- Carries a plate gripper's lift along a robot's bridge, and links two ball carriages that run at right angles.
- Datum: centre and mounting face of the lift carriage; y along the bridge, z up, x toward the bridge.
- Both carriages have four M4 threads at ±13 mm. The lift carriage is 34 mm wide and 61.4 mm high. The bridge carriage faces the other way, at x = 3, y = 55, z = 40 mm; it is 61.4 mm long and 34 mm high.
- Lift motor: NEMA 17, upright, axis at x = -26, y = 68 mm, flange at z = -5 mm.
- The lifting column, beyond the lift carriage, reaches to y = 40 mm and must pass freely.
- Bridge screw's nut: axis at x = 17, z = 133 mm, flange face at y = 98 mm, 10.2 mm barrel, two screws at ±8 mm.
- In use the lift screw loads its motor with 25 N, and the nut pushes with 50 N, or up to about 200 N if the drive stalls.
- Dry, indoors. 200 needed each year.

Two carriages, a motor and a nut need faces in three directions. One 3 mm steel sheet gives all three: a flat plate between the carriages, a shelf bent out for the motor, and a tab bent the other way for the nut. It is laser-cut, bent and painted.

The carriages sit 55 mm apart along the bridge, so the lift carriage's screw heads end about 8 mm before the other carriage, and a key can reach them.

The shelf starts at y = 45 mm, 5 mm clear of the column. It carries 25 N at 27.5 mm from the plate's middle: 25 x 27.5 / (47 x 3² / 6) = 10 MPa. The tab, 28 mm high, sees 50 x 15.5 / (28 x 3² / 6) = 18 MPa. A stall at about 200 N is to be tested.

The sheet is cut back beside the shelf's end, so that the bend does not tear into the plate. The nut's M3 screws thread straight into the tab.

The model, in build123d:

```python
"""Saddle. The brief's datum lies at x = -75, y = 0, z = 625 here; the axes point the same ways."""

from build123d import *

X, Y, Z = Vector(1, 0, 0), Vector(0, 1, 0), Vector(0, 0, 1)
CUT = Mode.SUBTRACT
SIDES = (-1, 1)
PITCH = {2: 0.4, 2.5: 0.45, 3: 0.5, 4: 0.7, 5: 0.8, 6: 1, 6.35: 0.907, 8: 1.25}
CLEAR = {2: 2.4, 2.5: 2.9, 3: 3.4, 4: 4.5, 5: 5.5, 6: 6.6}
NEMA = {11: (28, 32, 23, 2.5, 22), 17: (42.3, 40, 31, 3, 22), 23: (56.4, 56, 47.1, 4, 38.1)}  # side, length, hole pitch, thread, boss
NUT = {5: (18, 3, 8, 8, 6.5, 2.5), 8: (22, 3.5, 10.2, 10, 8, 3), 12: (32, 5, 16, 14, 12, 4)}  # flange, its thickness, barrel, its length, screw radius, screw
BLOCK_H = 28
BLOCK_HOLES = [(a * 13, b * 13) for a in SIDES for b in SIDES]
LEFT_X = -44
Y_SCREW_Z = 758
Y_SCREWS_X = (-58, 33)
Y_RAILS = {-1: (-32, 665), 1: (-45, 612)}  # middle (y, z) of the bridge's two rails; this part's carriage runs on the first
SADDLE_T = 3
LIFT_BLOCK_Z = 625
SADDLE_BLOCK_Y = 55
SADDLE_X = LEFT_X - BLOCK_H - SADDLE_T
LIFT_SCREW = (-101, 68)
LIFT_MOTOR_Z = 620
NUT_TAB_Y = 98


def on_x(x, points):
    return [Vector(x, y, z) for y, z in points]


def on_y(y, points):
    return [Vector(x, y, z) for x, z in points]


def on_z(z, points):
    return [Vector(x, y, z) for x, y in points]


def about(centre, offsets):
    return [(centre[0] + a, centre[1] + b) for a, b in offsets]


def pair(radius, upright=False):
    return [(0, s * radius) if upright else (s * radius, 0) for s in SIDES]


def motor_holes(size):
    """A NEMA flange's holes; the smallest motors hang on two."""
    half = NEMA[size][2] / 2
    return [(a * half, b * half) for a in SIDES for b in SIDES if size > 11 or a != b]


def across(axis, at):
    """The sketch plane square to an axis: (y, z), (x, z) or (x, y)."""
    return Plane.YZ.offset(at) if axis == X else Plane.XZ.offset(-at) if axis == Y else Plane.XY.offset(at)


def prism(axis, span, corners, mode=Mode.ADD):
    """An outline extruded along an axis; a third number rounds that corner."""
    with BuildSketch(across(axis, span[0])) as outline:
        Polygon(*[c[:2] for c in corners], align=None)
        for u, v, radius in (c for c in corners if len(c) == 3):
            fillet(outline.vertices().sort_by_distance((u, v, 0))[0], radius)
    extrude(outline.sketch, span[1] - span[0], dir=axis, mode=mode)


def folded(axis, span, line, thickness, inside=None):
    """Sheet along a centre line, bent at an inside radius of one thickness unless another is given."""
    with BuildSketch(across(axis, span[0])) as section:
        with BuildLine():
            FilletPolyline(*line, radius=(inside or thickness) + thickness / 2)
        trace(line_width=thickness)
    extrude(section.sketch, span[1] - span[0], dir=axis)


def rounds(points, way, d, length, mode=CUT):
    """Cylinders that start on a face whose normal is way, and run into it."""
    with Locations(*[Plane(p, z_dir=way) for p in points]):
        Cylinder(d / 2, length, align=(Align.CENTER, Align.CENTER, Align.MAX), mode=mode)


def drill(points, way, d, depth, sink=0, flat=False):
    """A plain hole; flat asks the shop for a flat floor."""
    rounds(points, way, d, depth)
    if sink:
        with Locations(*[Plane(p, z_dir=way) for p in points]):
            Cone(d / 2, sink / 2, (sink - d) / 2, align=(Align.CENTER, Align.CENTER, Align.MAX), mode=CUT)


def tap(points, way, d, depth, floor=0, pitch=0):
    """A thread, coarse unless a pitch is given, and the core hole under it: three pitches more, or down to a flat floor."""
    rounds(points, way, d, depth)
    rounds(points, way, core(d, pitch), floor or depth + 3 * (pitch or PITCH[d]))


def core(d, pitch=0):
    return round((d - (pitch or PITCH[d])) * 20) / 20


def sunk(points, way, d, depth):
    drill(points, way, CLEAR[d], depth, sink=2.24 * d + 0.1)  # for ISO 10642


def motor_seat(place, at, centre, way, size, thickness):
    """Boss and screw holes for a NEMA motor; at is the face on which the screws bear."""
    drill(place(at, [centre]), way, int(NEMA[size][4]) + 0.5, thickness)
    if size == 11:
        sunk(place(at, about(centre, motor_holes(size))), way, NEMA[size][3], thickness)
    else:
        drill(place(at, about(centre, motor_holes(size))), way, CLEAR[NEMA[size][3]], thickness)


def nut_seat(place, at, centre, way, d, thickness, upright=False):
    drill(place(at, [centre]), way, NUT[d][2] + 0.25, thickness)
    tap(place(at, about(centre, pair(NUT[d][4], upright))), way, NUT[d][5], thickness)


x, z = SADDLE_X + SADDLE_T / 2, LIFT_MOTOR_Z + SADDLE_T / 2
back, bend, top = NUT_TAB_Y - 2 * SADDLE_T, LIFT_MOTOR_Z + 2 * SADDLE_T, Y_SCREW_Z + 14
with BuildPart() as saddle:
    prism(X, (SADDLE_X, SADDLE_X + SADDLE_T), [(-22, 603, 4), (40, 603, 4), (40, bend + 4), (45, bend + 4), (45, bend), (back, bend), (back, top), (50, top, 4), (-22, 660, 4)])
    folded(Y, (45, back), [(x, 660), (x, z), (LIFT_SCREW[0] - 23, z)], SADDLE_T)
    folded(Z, (Y_SCREW_Z - 14, top), [(x, 70), (x, NUT_TAB_Y - SADDLE_T / 2), (LEFT_X, NUT_TAB_Y - SADDLE_T / 2)], SADDLE_T)
    drill(on_x(SADDLE_X, about((0, LIFT_BLOCK_Z), BLOCK_HOLES) + about((SADDLE_BLOCK_Y, Y_RAILS[-1][1]), BLOCK_HOLES)), -X, CLEAR[4], SADDLE_T)
    motor_seat(on_z, LIFT_MOTOR_Z + SADDLE_T, LIFT_SCREW, Z, 17, SADDLE_T)
    nut_seat(on_y, NUT_TAB_Y, (Y_SCREWS_X[0], Y_SCREW_Z), Y, 8, SADDLE_T, upright=True)

result = saddle.part
```
